- Carries a robot's two charging bars on the outside of its steel wall and insulates them from it.
- Datum: centre of a 70 × 34 opening in the 1.21 mm wall, corners 3 mm; x level, z up.
- Bars: 82 × 12 × 2.28, at z = ±11. Their outer faces must stand at least 9 mm off the wall.
- Each bar has two M4 studs at x = ±25, with a collar 5.5 across and 1 long under the bar.
- A 3 mm plate behind the wall takes the studs' nuts.
- A sensor's face begins at z = −23.
- 29.2 V, 10 A. The face gets wet with disinfectant, so allow at least 15 mm along the surface between the bars.
- The robot backs on to its dock with up to 110 N.
- Quantity: 200 a year.

The block must insulate, take the docking push and keep a wet film from bridging the bars. Black acetal plate does this and mills cleanly; 200 a year don't pay for a mould.

At 8 mm thick, the block puts the bars' faces 10.3 mm off the wall. The bars are 10 mm apart. A groove between them, 5 wide and 5 deep, lengthens the path along the surface to 20 mm.

On the back, a 1 mm spigot fits the opening with 0.2 mm of play a side and locates the block. It is thinner than the wall, so the studs clamp the wall between block and rear plate. The 84 × 39 face overlaps the opening all round, carries the push to the wall and ends 3.5 mm above the sensor. The stud holes are 5.8 mm, so the collars sink in and the bars lie flat.

The model, in build123d:

```python
"""Contact block, drawn lying flat: y here is the brief's z, and z points out of the wall from its outer face."""

from build123d import *

BAR_PITCH = 22
BLOCK_W, BLOCK_H, BLOCK_T, BLOCK_GROOVE, BLOCK_WEB = 84, 39, 8, 5, 3
CONTACT_CUT = (70, 34)
STUD_PITCH = 50
UP = (Align.CENTER, Align.CENTER, Align.MIN)


def grid(dx, dy, x=0, y=0):
    return [(x + i * dx / 2, y + j * dy / 2) for j in (-1, 1) for i in (-1, 1)]


STUDS = grid(STUD_PITCH, BAR_PITCH)
SPIGOT_H, SPIGOT_PLAY, STUD_HOLE = 1, 0.4, 5.8

with BuildPart() as part:
    with BuildSketch():
        RectangleRounded(BLOCK_W, BLOCK_H, 2)
    extrude(amount=BLOCK_T)
    with BuildSketch():
        RectangleRounded(CONTACT_CUT[0] - SPIGOT_PLAY, CONTACT_CUT[1] - SPIGOT_PLAY, 3)
    extrude(amount=-SPIGOT_H)
    with Locations((0, 0, BLOCK_WEB)):
        Box(BLOCK_W, BLOCK_GROOVE, BLOCK_T, align=UP, mode=Mode.SUBTRACT)
    with Locations(*[(x, y, BLOCK_T) for x, y in STUDS]):
        Hole(STUD_HOLE / 2)

result = part.part
```
